A removable head slides forward out of three carriers in a laboratory instrument. At each carrier, one bar across the front keeps it in. Users take the bars off by hand between jobs, and small loose parts get lost.

From the middle of the head's front face:
- Two knurled M3 screws stand in the carrier 60 mm to either side and 6.5 mm in front of the face. They should stay in the carrier. Their heads are 12 mm wide.
- The carrier's seat is a flat step, 140 mm wide and 4 mm deep, open to the front. Its middle 96 mm are cut right through to let the head pass, and the bar bridges them. The carrier ends 13 mm in front of the head.
- The working forces are vertical and don't reach the bar. A tug on the hoses pulls the head forward with up to 20 N.
- Buffer drips; 600 bars a year.

To leave the screws in place, the bar has two slots that open toward the head. Slackened by a turn, the screws let it slide out forward.

The price is that a forward pull is held by clamping alone. For 20 N at a friction of 0.15, each screw must press with 67 N, which an M3 gives when tightened by hand.

The bar is 133 mm long and 13 mm wide, and fills the space up to the carrier's front edge. The slots end at the middle of the width, so 4.8 mm of metal remains in front of each screw. At 3.04 mm thick it lies below the carrier's top and doesn't bend under a thumb.

It is a flat blank, so it is laser-cut from aluminium sheet with no further machining. Corners are rounded by 2 mm, and it is tumbled, since bare hands take hold of it.

The model, in OpenSCAD:

```openscad
// Latch bar.
// Slides out forward, toward -Y, once its thumb screws are slackened; they stay in the carrier.
// About the middle of its underside, 6.5 in front of the head's face.

$fn = 96;

T11 = 3.04;
CLEAR = 3.4;
LATCH_X = 60;
LATCH_W = 13;
LATCH_T = T11;
CORNER_R = 2;

module rounded_rectangle(size, r) {
    offset(r = r)
        square([size.x - 2 * r, size.y - 2 * r], center = true);
}

// Upright slot, centred, with its end centres the given length apart
module slot(length, width) {
    hull()
        for (k = [1, -1])
            translate([0, k * length / 2])
                circle(d = width);
}

module latch_bar() {
    linear_extrude(height = LATCH_T)
        difference() {
            rounded_rectangle([2 * LATCH_X + LATCH_W, LATCH_W], CORNER_R);
            for (k = [1, -1])
                translate([k * LATCH_X, LATCH_W / 2])
                    slot(LATCH_W, CLEAR);
        }
}

latch_bar();
```
